This is the half of a small spring clip that carries the lead; it grips solder tags, wires and 4 mm pins. From the pivot axis, with the nose forward: the pin is 1.9 mm thick, and the other jaw's ears stand 5.1 mm apart inside. That jaw's teeth, 0.5 mm high at 1.6 mm pitch, have tips 12.7 to 17.5 mm forward on a line through the pivot. A spring coil, 4.05 mm wide, sits at the pivot; its leg needs a floor 2.5 mm below the axis, sloping 5.5° from the tooth line, and presses there with up to 13 N, 7.5 mm back. At 19° open, the other jaw lands 11 mm back and 1.5 mm below the tooth line, with up to 32 N. The lead, 1.7 mm over its insulation and 0.75 mm over its strands, comes from behind and may be tugged with 10 N. A vinyl boot, its mouth stretched round both jaws 5 mm forward, helps the spring to close them; together they bring the bite to 7.7 N. Yearly number: 100,000, for use outdoors.

One strip of 0.4 mm DC01 steel, formed into a channel, does every job. It is soft enough to fold round a lead and, once nickel plated, takes solder and resists rust. A progressive die suits 100,000 a year, so the bends are rounded and the walls have no undercut.

The ears are 5.0 mm wide outside and 4.2 mm inside. That leaves 0.05 mm a side to the other jaw and room for the coil. Their 2 mm holes let the pin turn.

The teeth are set half a pitch from the opposite ones, so they mesh. A smooth throat behind them takes wires. It is also the weak section in biting: 7.7 N x 9 mm on about 0.44 mm³ makes 158 MPa. The softest DC01 yields at 140 MPa, so the wall edges may give slightly there, but the jaw holds: the whole section bends only at about 100 N mm, against 69 N mm.

Behind the pivot, the wall tops form the stop. The channel then narrows to 1.5 mm inside, and two 2 mm tabs squeeze the insulation by 0.2 mm. The strands hook into a 1 mm hole for soldering.

The model, in FreeCAD:

```python
"""Fixed jaw. x runs from the pivot to the nose; heights count from the jaw's back, PIVOT_H below the pivot axis."""

from math import cos, radians, sin, tan

import FreeCAD as App
import Part
from FreeCAD import Vector

LEAD_D = 1.7
NOSE, WEDGE = 18, 5.5  # WEDGE: the angle from each jaw's back to the line of the bite
NOSE_HALF, POINT_L, POINT_R, BLEND_R = 1.1, 1.3, 0.75, 1.2
STEP_X = 8
STEP_HALF = 1.25
THROAT_X, THROAT_DEPTH = (6.8, 8.4, 11.5), 0.45
TEETH, TOOTH_PITCH, TOOTH_H = 4, 1.6, 0.5
TOOTH_PLAY = 0.08  # room for the cut edges' scatter; the spring takes up what is left
SHEET, BEND_R = 0.4, 0.3
PIVOT_H = 2.9
PIVOT_HOLE = 2
EAR_R, EAR_ARC, EAR_FOOT = 2.1, (125, 65), -4.5
INNER_HALF, EAR_PLAY = 2.5, 0.05  # the fixed jaw's ears stand inside the lever jaw's, and keep the teeth in line within 0.2
STRADDLE = EAR_PLAY + SHEET
OUTER_HALF = INNER_HALF + STRADDLE
TAPER = [(1.3, INNER_HALF), (5, 1.6)]
THUMB_X = -9
THUMB_D = 2 * OUTER_HALF
TAIL, NECK_X, NECK_L = -18, -12.5, 3  # the fixed jaw's channel narrows to the lead's barrel
NECK_H, STOP_H, WALL_H = 1.1, 2.4, 2.8  # its walls at the tabs, under the thumb pad and at the ear
TAB_L, TAB_ANGLE, SQUEEZE = 2, 80, 0.2  # the tabs grip the lead's insulation
BARREL_R = (LEAD_D - SQUEEZE) / 2 + SHEET
WIRE_HOLE = 1
JOINT_X = -13.7


def bite(x, rise=0):
    """A point of a jaw's side, along the line of the bite and above it."""
    y, wedge = rise - TOOTH_PLAY / 2, radians(WEDGE)
    return (x * cos(wedge) + y * sin(wedge), PIVOT_H - x * sin(wedge) + y * cos(wedge))


def jaw_side(tail_edge, first_tooth):
    """A jaw from the side: tail, ear, throat and teeth, which begin with a tip (1) or a gap (-1)."""
    ear = [(EAR_R * cos(radians(angle)), PIVOT_H + EAR_R * sin(radians(angle))) for angle in EAR_ARC]
    throat = [bite(x, rise) for x, rise in zip(THROAT_X, (0, -THROAT_DEPTH, 0))]
    teeth = [bite(THROAT_X[-1] + (i + 0.5) * TOOTH_PITCH / 2, first_tooth * (-1) ** i * TOOTH_H / 2) for i in range(2 * TEETH + 1)]
    start = (tail_edge[0][0], 0)
    outline = [start, (teeth[-1][0], 0), *reversed(tail_edge + ear + throat + teeth), start]
    face = Part.Face(Part.makePolygon([Vector(x, -THUMB_D, z) for x, z in outline]))
    side = face.extrude(Vector(0, 2 * THUMB_D, 0))
    return side.fuse(Part.makeCylinder(EAR_R, 2 * THUMB_D, Vector(0, -THUMB_D, PIVOT_H), Vector(0, 1, 0)))


def jaw_plan(half_widths):
    """A jaw from its back: (x, half width) from the tail on, then the pointed nose."""
    edge = [*half_widths, (NOSE - POINT_L, NOSE_HALF)]
    outline = [*[(x, -y) for x, y in edge], (NOSE + POINT_R, 0), *reversed(edge)]
    points = [Vector(x, y, 0) for x, y in outline]
    curves = []
    start = points[0]
    for before, corner, after in zip(points, points[1:], points[2:]):
        radius = POINT_R if corner.y == 0 else BLEND_R
        back = (before - corner).normalize()
        ahead = (after - corner).normalize()
        half_angle = back.getAngle(ahead) / 2
        arc_start = corner + back * (radius / tan(half_angle))
        arc_middle = corner + (back + ahead).normalize() * (radius / sin(half_angle) - radius)
        arc_end = corner + ahead * (radius / tan(half_angle))
        curves += [Part.LineSegment(start, arc_start), Part.Arc(arc_start, arc_middle, arc_end)]
        start = arc_end
    curves += [Part.LineSegment(start, points[-1]), Part.LineSegment(points[-1], points[0])]
    return Part.Face(Part.Wire([curve.toShape() for curve in curves]))


def trough(plan, inset):
    """The solid within a jaw's outer face (inset 0) or inner face (inset SHEET)."""
    if inset:
        plan = Part.Face(plan.makeOffset2D(-inset).Wires[0])
    solid = plan.translated(Vector(0, 0, inset)).extrude(Vector(0, 0, 2 * PIVOT_H))
    bottom = [edge for edge in solid.Edges if edge.BoundBox.ZMax < PIVOT_H]
    return solid.makeFillet(BEND_R + SHEET - inset, bottom)


def fixed_form(inset):
    barrel = [(TAIL - TAB_L, BARREL_R), (NECK_X - NECK_L, BARREL_R)]  # open at the tail
    return trough(jaw_plan([*barrel, (NECK_X, INNER_HALF), *TAPER, (STEP_X, STEP_HALF)]), inset)


def fixed_side(crimped):
    tab_h = BARREL_R if crimped else BARREL_R + radians(TAB_ANGLE) * (BARREL_R - SHEET / 2)
    tab = [(TAIL, tab_h), (TAIL + TAB_L, tab_h), (TAIL + TAB_L, NECK_H)]
    return jaw_side([*tab, (THUMB_X - THUMB_D / 2, STOP_H), (EAR_FOOT, WALL_H)], 1)


crimped = True

part = fixed_form(0).cut(fixed_form(SHEET)).common(fixed_side(crimped))
part = part.cut(Part.makeCylinder(PIVOT_HOLE / 2, 2 * THUMB_D, Vector(0, -THUMB_D, PIVOT_H), Vector(0, 1, 0)))
part = part.cut(Part.makeCylinder(WIRE_HOLE / 2, 4 * PIVOT_H, Vector(JOINT_X, 0, -2 * PIVOT_H)))
if crimped:
    for side in (1, -1):
        y = side * (BARREL_R - SHEET / 2)
        tab = Part.makePlane(TAB_L, SHEET, Vector(TAIL, y - SHEET / 2, BARREL_R)).revolve(
            Vector(0, 0, BARREL_R), Vector(side, 0, 0), TAB_ANGLE
        )
        part = part.fuse(tab)

result = part.removeSplitter()
Part.show(result)
```
